This is the upper arm of a welding robot, between shoulder and elbow, whose parallel axes lie 600 mm apart. Two gear housings bolt to it from the same side and in one plane. The shoulder's has a 150 mm body, a 180 mm flange and sixteen M8 on a 165 mm circle; the elbow's has 100 mm, 124 mm and twelve M6 on 112 mm. Their gears reach 39 and 35 mm past that plane and run in oil. Peak torques are 1,200 and 400 N m. End stops act outside the arm, on the side from which the housings are fitted: two 34 mm buffers, 10 mm off the plane and 112 mm from the shoulder axis, press with 21 kN, and two 28 mm buffers, 7 mm off it and 80 mm from the elbow axis, with 14 kN. Cable conduits run up the far side, held by two M6 screws 44 mm apart at 130 mm from the shoulder axis and by one M6 at 490 mm; beside the first two, two M5 screws take earth leads. A cover with a 134 mm spigot and six M5 on a 146 mm circle closes the shoulder from that side. Feelers parallel to the axes find each joint's zero, 30 and 33 mm off the plane on the housings' side. The arm works among spatter and dust; 400 are made yearly.

Stiffness matters more than strength here, so I choose a closed box, sand cast in A356 round a core. At mid-length it is about 73 mm thick and 130 mm deep with 18 mm walls. With its rounded corners, the full 1,200 N m there gives only about 8 MPa, and the shoulder stop's 21 kN × 112 mm, 2,350 N m, at most 16 MPa.

Two 40 mm openings on the far side support the core and let the sand out; caps close them. Both gear seats open to the same side, so one clamping bores them parallel and at the right distance. The shoulder bore goes right through to a recess for a cover, which gives access to the gear.

The buffer lugs are cast on, which saves joints in the path of the stop load. At the shoulder lug's root, 21 kN × 20 mm on a section 35 mm wide and 32 mm thick gives 70 MPa. If the lugs met the arm in sharp corners, the stress there would run well above that and the casting might crack. So their feet flare into the arm, with a radius of at least 3 mm where cast and 2 mm where the buffer seats are cut; more would touch the buffers. At full load the 2 mm still leave rather more than twice the 70 MPa in the skin of the root, so the roots are looked over for cracks after a hard run into a stop. The lugs' noses are faced and carry small notches for zeroing the axes. Threaded pads on the far side take the conduit clamps.

The model, in build123d:

```python
"""Link arm. x runs from the shoulder axis to the elbow axis, and y along the axes toward the side from which the gear housings are fitted; their plane lies at y = -93."""

import math
from bisect import bisect
from collections import namedtuple
from functools import cache
from itertools import accumulate
from build123d import *

X, Y, Z = Vector(1, 0, 0), Vector(0, 1, 0), Vector(0, 0, 1)
CUT = Mode.SUBTRACT
Screws = namedtuple("Screws", "place spots d length grip sink pitch", defaults=(0, 0, None))  # heads bear on the place; the thread starts grip below
Seat = namedtuple("Seat", "place steps face over", defaults=(0, 4))  # steps of (diameter, depth); faced over a diameter, from that height
Flat = namedtuple("Flat", "place width height over")  # a milled face, from that height
Cycloid = namedtuple("Cycloid", "od body carrier bore flange_from flange_to length pins module sun planet face crank")


def at(x=0, y=0, z=0, way=Z, turn=0):
    """A place whose z points that way."""
    return Plane((x, y, z), x_dir=Y if abs(way.X) > 0.9 else X, z_dir=way).location * Rot(0, 0, turn)


def polar(radius, angle):
    return radius * math.cos(math.radians(angle)), radius * math.sin(math.radians(angle))


def ring(pcd, count, start=0):
    return [polar(pcd / 2, start + 360 * k / count) for k in range(count)]


def grid(across, up):
    return [(i * across / 2, j * up / 2) for i, j in ((1, 1), (-1, 1), (-1, -1), (1, -1))]


def on(place, feature):
    """A unit's feature, as it lies in the piece that carries the unit at that place."""
    return feature._replace(place=place * feature.place)


def places(screws):
    return [screws.place * Pos(x, y) for x, y in screws.spots]


def spot_faces(screws, d, over):
    return [Seat(place * Pos(0, 0, -screws.grip), [], d, over) for place in places(screws)]


MIDDLE = [(0, 0)]
PITCH = {3: 0.5, 4: 0.7, 5: 0.8, 6: 1, 8: 1.25, 10: 1.5, 12: 1.75, 16: 2, 20: 2.5}
WASHERS = {4: (4.3, 9, 0.8), 5: (5.3, 10, 1), 6: (6.4, 12, 1.6), 8: (8.4, 16, 1.6), 10: (10.5, 20, 2)}
DRAFT = 1.5
STOCK = 3
LEAD_IN = 0.5
MILL_R = 11
MILLED_PLAY = 0.1
LINK_LENGTH = 600
A2_GEAR = Cycloid(od=180, body=150, carrier=136, bore=34, flange_from=8, flange_to=28, length=54, pins=40, module=1, sun=18, planet=54, face=10, crank=18)
A3_GEAR = Cycloid(od=124, body=100, carrier=88, bore=20, flange_from=8, flange_to=22, length=46, pins=40, module=0.8, sun=18, planet=45, face=8, crank=12)
A2_CASE = Screws(at(z=12, way=-Z), ring(165, 16), 8, 30, 16, 4)
A3_CASE = Screws(at(z=10, way=-Z), ring(112, 12), 6, 25, 12, 2)
BUFFER_HOLE = 8
Stop = namedtuple("Stop", "place r y lug d length notch anvils")  # x of the place runs from the axis along the link arm; lug: from z, to z
Anvil = namedtuple("Anvil", "inner outer tip root")  # radii, and thickness
A2_STOP = Stop(Location(), 112, -83, (22, 54), 34, 36, Vector(102, -63, 28), (Anvil(91, 133, 26, 34), Anvil(68, 129, 30, 39)))
A3_STOP = Stop(Pos(LINK_LENGTH, 0) * Rot(0, 180, 0), 80, -86, (12, 38), 28, 26, Vector(77, -60, 18), (Anvil(64, 102, 38, 38), Anvil(46, 96, 22, 36)))
STOPS = (A2_STOP, A3_STOP)
BUFFER_SEATS = [Seat(stop.place * at(stop.r + 3, stop.y + 9, stop.lug[0], -Z), [], stop.d + 24, stop.lug[0] + 36) for stop in STOPS]
LUG_FACES = [[stop.place * at(stop.r, stop.y, z, way) for z, way in zip(stop.lug, (-Z, Z))] for stop in STOPS]
NOSE_STOCK = 3.5
ROOT_R, SEAT_R = 3, 2  # least radius of the lugs' cast roots, and that of the cut ones: the buffers stand 2.5 from the seats' walls
LUG_ROOTS = ((-99.5, -102, -101.5, -103.8), (-98.5, -101, -100.5, -102))  # y at which each lug starts to flare: toward its axis, away from it, at its low and at its high end
SKIN_LEAN = 4  # degrees by which the arm's side falls away from each axis under the lugs
LUG_NOSES = [Flat(stop.place * at(stop.r, stop.notch.Y, stop.lug[1] / 2 - 2, Y), 56, 62, NOSE_STOCK + 1) for stop in STOPS]
GAUGE_L = 12
GAUGE_GAP = 0.5
NOTCH = 1.5
LUG_GAUGES = [stop.place * at(*(stop.notch + Y * (GAUGE_GAP + GAUGE_L)), Y) for stop in STOPS]
LINK_FACE, LINK_WALL, HUB_R, TOP_R = -93, 18, 93, 65
LINK_ROWS = [(-HUB_R, -156, -97, -HUB_R, HUB_R, 6, 0), (20, -158, -98, -91, 91, 6, 0), (110, -169, -103, -77, 77, 6, 0), (185, -177, -107, -70, 70, 6, 0),
             (270, -182, -109, -66, 66, 6, 0), (355, -182, -109, -64, 64, 6, 0), (445, -177, -107, -63, 63, 6, 0), (535, -165, -101, -64, 64, 6, 0),
             (LINK_LENGTH + TOP_R, -153, -97, -TOP_R, TOP_R, 6, 0)]
LINK_ROOM = [(82, -165, -101, -81, 81, 4, 0), *((*row[:5], 4, 0) for row in LINK_ROWS[3:7]), (542, -163, -100, -64, 64, 4, 0)]
LINK_A2, LINK_A3 = at(0, LINK_FACE + A2_GEAR.flange_to, 0, -Y), at(LINK_LENGTH, LINK_FACE + A3_GEAR.flange_to, 0, -Y)
LINK_A2_SEAT = Seat(at(0, LINK_FACE, 0, Y), [(A2_GEAR.body + MILLED_PLAY, 27), (134, 48)], 186)
LINK_A3_SEAT = Seat(at(LINK_LENGTH, LINK_FACE, 0, Y), [(A3_GEAR.body, 25), (92, 38)], 130)
HUB_RECESS = Seat(at(0, -140, 0, -Y), [], 158, 26)
RING_LEAD_IN = [(0, 0), (67.73, 0), (67, -2), (0, -2)]  # 20 degrees, for the cover's O-ring
HUB_COVER_SCREWS = Screws(at(z=5), ring(146, 6, 15), 5, 12, 5)
A3_PLUGS = Screws(at(LINK_LENGTH, -148, 0, -Y), [(0, 32), (0, -32)], 10, 8, pitch=1)
CORE_HOLES = [Seat(at(x, -177, 0, -Y), [(40, 7), (36, 24)], 50, 6) for x in (225, 400)]
CLAMP_H = 42
CLAMP_SPAN = 44
CLAMP_SINK = 13
CLAMP_SCREWS = Screws(at(z=CLAMP_H - CLAMP_SINK), [(0, CLAMP_SPAN / 2), (0, -CLAMP_SPAN / 2)], 6, 40, CLAMP_H - CLAMP_SINK, CLAMP_SINK)
CLIP_SLEEVE = (6.4, 10, 15)
CLIP_T = 1.5
TWIN_LEAN, CLIP_LEAN = 7, -8  # the clamp near the elbow and a clip on its screw are turned by these angles; the tapped hole stays where it is
CLIP_AT = CLAMP_SCREWS.place * at(z=CLIP_SLEEVE[2], turn=CLIP_LEAN - TWIN_LEAN)
TWIN_SCREW = Screws(CLIP_AT * Pos(0, 0, CLIP_T), MIDDLE, 6, 60, CLAMP_SCREWS.grip + CLIP_SLEEVE[2] + CLIP_T)
EARTH_SCREW = Screws(at(z=WASHERS[5][2]), MIDDLE, 5, 10, WASHERS[5][2])
LINK_CLAMPS = [at(130, -174, 0, -Y, -15), at(490, -175, 0, -Y)]
LINK_CLAMP_SCREWS = [on(LINK_CLAMPS[0], CLAMP_SCREWS), on(LINK_CLAMPS[1], TWIN_SCREW)]
LINK_EARTH_SCREWS = [on(LINK_CLAMPS[0] * Pos(21, y), EARTH_SCREW) for y in (-18, 18)]
LINK_SPOTS = [*spot_faces(A3_PLUGS, 20, 10), *(Seat(place, [], 66, 6) for place in LINK_CLAMPS)]


def outline(points, radius=0, plane=Plane.XY):
    """A sketch through those corners, rounded by radius."""
    if sum(a[0] * b[1] - a[1] * b[0] for a, b in zip(points, points[1:] + points[:1])) < 0:
        points = points[::-1]
    with BuildSketch(plane) as sketch:
        Polygon(*points, align=None)
        if radius:
            fillet(sketch.vertices(), radius)
    return sketch.sketch


def spin(profile, place=Location(), mode=Mode.ADD):
    """Revolves an outline of (radius, z) about the z of a place."""
    revolve(outline(profile, plane=Plane(place * Plane.XZ.location)), Axis(place), mode=mode)


def band(inner, outer, low, high):
    """The outline of a plain ring, by its diameters."""
    return [(inner / 2, low), (outer / 2, low), (outer / 2, high), (inner / 2, high)]


def turned(profile):
    with BuildPart() as piece:
        spin(profile)
    return piece.part


def sink(profile, screws):
    """Cuts a round hole of that outline at each spot."""
    hole = turned(profile)
    with Locations(*places(screws)):
        add(hole, mode=CUT)


def drilled(place, spots, d, depth):
    sink(band(0, d, -depth, 0), Screws(place, spots, d, depth))


def pitch_of(screws):
    return screws.pitch or PITCH[screws.d]


def thread_end(screws):
    """How far below the heads a blind thread ends."""
    return screws.length + 1.5 * pitch_of(screws)


def tapped(*sets, through=0):
    """Tapped holes: blind with the drill's point, or through a wall of that thickness."""
    for s in sets:
        core, end = (s.d - pitch_of(s)) / 2, -thread_end(s)
        floor = end - 2 * pitch_of(s)
        blind = [(0, floor - 0.36 * core), (core, floor), (core, end), (s.d / 2, end), (s.d / 2, -s.grip), (0, -s.grip)]
        sink(band(0, s.d, -s.grip - through, -s.grip) if through else blind, s)


def bored(*seats):
    """Faces and stepped bores, with a lead-in at the mouth."""
    for seat in seats:
        points, z = [(0, seat.over), (seat.face / 2, seat.over), (seat.face / 2, 0)] if seat.face else [(0, 0)], 0
        for d, depth in seat.steps:
            points += [(d / 2, z)] if z else [(d / 2 + LEAD_IN, 0), (d / 2, -LEAD_IN)]
            points.append((d / 2, z := -depth))
        spin([*points, (0, z)], seat.place, CUT)


def milled(*flats):
    for flat in flats:
        extrude(outline(grid(flat.width, flat.height), MILL_R, Plane(flat.place)), flat.over, mode=CUT)


def drafted(sketch, ahead, behind):
    """A boss or rib that tapers both ways from the parting."""
    extrude(sketch, ahead, taper=DRAFT)
    extrude(sketch, -behind, taper=DRAFT)


def cross_section(x, y0, y1, z0, z1, n, mid, slope):
    """The outline across X: y0 to y1 wide at the parting mid, z0 to z1 high; n 2 is an ellipse, 6 nearly square. Both halves lean in by slope."""
    y, half, edges = (y0 + y1) / 2, (y1 - y0) / 2, []
    for high in (z1 - mid, z0 - mid):
        lean = min(slope * abs(high), 0.6 * half)
        turns = [k * math.pi / 400 for k in range(401)]
        rise = [abs(math.sin(t)) ** (2 / n) if 0 < k < 400 else 0 for k, t in enumerate(turns)]
        fine = [Vector(x, y + (half - lean * r) * math.copysign(abs(math.cos(t)) ** (2 / n), math.cos(t)), mid + high * r) for t, r in zip(turns, rise)]
        run = [0, *accumulate((b - a).length for a, b in zip(fine, fine[1:]))]
        spots = [(bisect(run, s := run[-1] * k / 12) - 1, s) for k in range(1, 12)]
        points = [fine[0], *(fine[i] + (fine[i + 1] - fine[i]) * ((s - run[i]) / (run[i + 1] - run[i])) for i, s in spots), fine[-1]]
        ways = [Vector(0, -lean, way * high).normalized() * (run[-1] / 12) for way in (1, -1)]
        edges.append(Edge.make_spline(points, ways, parameters=list(range(13)), scale=False))
    return Wire(edges)


def barrel(row, depth):
    """Rows that close an end as a joint's barrel about y, with a rounded rim."""
    x, y0, y1, z0, z1, n, mid = row
    y, out = (y0 + y1) / 2, []
    for f in (0.12, 0.2, 0.3, 0.4, 0.5, 0.6, 0.7, 0.8, 0.87, 0.93, 0.97, 0.99, 1):
        wide = 1 - 0.25 * (1 - f) ** 3
        out.append((x + depth * (1 - math.sqrt(1 - f * f)), y + (y0 - y) * wide, y + (y1 - y) * wide, mid + (z0 - mid) * f, mid + (z1 - mid) * f, n, mid))
    return out


def even(rows):
    """Rows at even steps, on curves that pass through the given ones and never overshoot them."""
    steps = [math.hypot(b[0] - a[0], max(abs(v - u) for u, v in zip(a[1:5], b[1:5]))) for a, b in zip(rows, rows[1:])]
    rates = [[(v - u) / h for u, v in zip(a, b)] for a, b, h in zip(rows, rows[1:], steps)]
    slopes = [rates[0], *([2 * p * q / (p + q) if p * q > 0 else 0 for p, q in zip(a, b)] for a, b in zip(rates, rates[1:])), rates[-1]]
    out, count = [], min(max(round(sum(steps) / 15), 20), 40)
    for i in range(count):
        s, k = i * sum(steps) / (count - 1), 0
        while k < len(steps) - 1 and s > steps[k]:
            s, k = s - steps[k], k + 1
        t, h = s / steps[k], steps[k]
        out.append([(1 + 2 * t) * (1 - t) ** 2 * a + t * (1 - t) ** 2 * h * p + t * t * (3 - 2 * t) * b + t * t * (t - 1) * h * q
                    for a, b, p, q in zip(rows[k], rows[k + 1], slopes[k], slopes[k + 1])])
    return out


def body(rows, wall=0, start=0, end=0, plane=Plane.XY):
    """A smooth solid along X through rows (x, y0, y1, z0, z1, n, mid), or with wall the room inside it. start, end: the radius of a barrel there."""
    if wall:
        near = [(rows[max(k - 1, 0)], rows[min(k + 1, len(rows) - 1)]) for k in range(len(rows))]
        rows = [(r[0], *(r[i] + wall * math.hypot(1, (b[i] - a[i]) / (b[0] - a[0])) * (1 if i % 2 else -1) for i in range(1, 5)), *r[5:]) for r, (a, b) in zip(rows, near)]
    rows = even([*(barrel(rows[0], start) if start else rows[:1]), *rows[1:-1], *(barrel(rows[-1], -end)[::-1] if end else rows[-1:])])
    near = [(rows[max(k - 1, 0)], rows[min(k + 1, len(rows) - 1)]) for k in range(len(rows))]
    steep = [min(math.hypot(1, max(abs(b[1] - a[1]), abs(b[2] - a[2])) / (b[0] - a[0])), 4) for a, b in near]
    return Solid.make_loft([plane * cross_section(*r, math.tan(math.radians(DRAFT)) * s) for r, s in zip(rows, steep)])


def cored(seat, print_length=30, stock=STOCK):
    """The core that leaves stock in a seat's bores, with its print."""
    points, z = [(0, print_length)], print_length
    for d, depth in seat.steps:
        if depth > stock and d > 20:
            points += [(d / 2 - stock, z), (d / 2 - stock, z := stock - depth)]
    spin([*points, (0, z)], seat.place)


def notch(gauge):
    """The dimple that a gauge's feeler drops into at the axis' zero."""
    face = -GAUGE_L - GAUGE_GAP
    spin([(0, face - NOTCH), (NOTCH + 0.2, face + 0.2), (0, face + 0.2)], gauge, CUT)


def stop_lug(stop, roots):
    """A stop's lug as cast; its foot flares all round and runs out under the arm's skin."""
    near, far, low, high = (y - stop.y for y in roots)
    half, nose, top = stop.d / 2 + 2, stop.notch.Y + NOSE_STOCK - stop.y, stop.lug[1]
    place = stop.place * Pos(stop.r, stop.y)
    front = [(-half - 8, -36), (half + 8, -36), (half + 8, far - 5), (half, far), (half, half / 2), (6, nose), (-half, nose), (-half, near), (-half - 8, near - 5)]
    side = [(-40, -12), (low - 5, -12), (low, -4), (40, -4), (40, top), (high, top), (high - 5, top + 8), (-40, top + 8)]
    with BuildPart() as lug:
        drafted(outline(front, 5, Plane(place)), top + 10, 14)
        extrude(outline(side, ROOT_R, Plane(place * Rot(0, 0, -SKIN_LEAN) * at(-60, way=X))), 120, mode=Mode.INTERSECT)
    return lug.part


def buffer_cut(seat):
    """What is milled away over a buffer's seat; the cutter's rounded corner leaves the lug's root its radius."""
    with BuildPart() as cut:
        spin(band(0, seat.face, 0, seat.over), seat.place)
        fillet(cut.edges().filter_by(GeomType.CIRCLE).sort_by(Axis(seat.place))[0], SEAT_R)
    return cut.part


@cache
def link_skin():
    with BuildPart() as skin:
        add(body(LINK_ROWS, start=HUB_R, end=TOP_R))
        for seat, gear in ((LINK_A2_SEAT, A2_GEAR), (LINK_A3_SEAT, A3_GEAR)):
            spin([(0, -28), (gear.od / 2, -28), (gear.od / 2, 1), (0, STOCK + 1)], seat.place * Rot(0, 0, 40))
        for stop, roots in zip(STOPS, LUG_ROOTS):
            add(stop_lug(stop, roots))
        for place in LINK_CLAMPS:
            spin([(0, -14), (37, -14), (29, 2), (0, 3)], place * Rot(0, 0, 40))
    return skin.part


@cache
def link_core():
    with BuildPart() as core:
        add(body(LINK_ROOM, LINK_WALL))
        for seat in CORE_HOLES:
            spin(band(0, 31, -24, 40), seat.place * Rot(0, 0, 40))
        cored(LINK_A3_SEAT)
        spin(band(0, LINK_A2_SEAT.steps[1][0] - 2 * STOCK, -100, 30), LINK_A2_SEAT.place * Rot(0, 0, 40))
    return core.part


with BuildPart() as link:
    add(link_skin())
    add(link_core(), mode=CUT)
    bored(LINK_A2_SEAT, LINK_A3_SEAT, HUB_RECESS, *CORE_HOLES, *LINK_SPOTS)
    for seat in BUFFER_SEATS:
        add(buffer_cut(seat), mode=CUT)
    spin(RING_LEAD_IN, HUB_RECESS.place, CUT)
    milled(*LUG_NOSES)
    for gauge in LUG_GAUGES:
        notch(gauge)
    for stop, (face, _) in zip(STOPS, LUG_FACES):
        drilled(face, MIDDLE, BUFFER_HOLE, stop.lug[1] - stop.lug[0])
    tapped(on(LINK_A2, A2_CASE), on(LINK_A3, A3_CASE), on(HUB_RECESS.place, HUB_COVER_SCREWS))
    tapped(A3_PLUGS, through=19)
    tapped(*LINK_CLAMP_SCREWS, *LINK_EARTH_SCREWS, through=26)

result = link.part
```
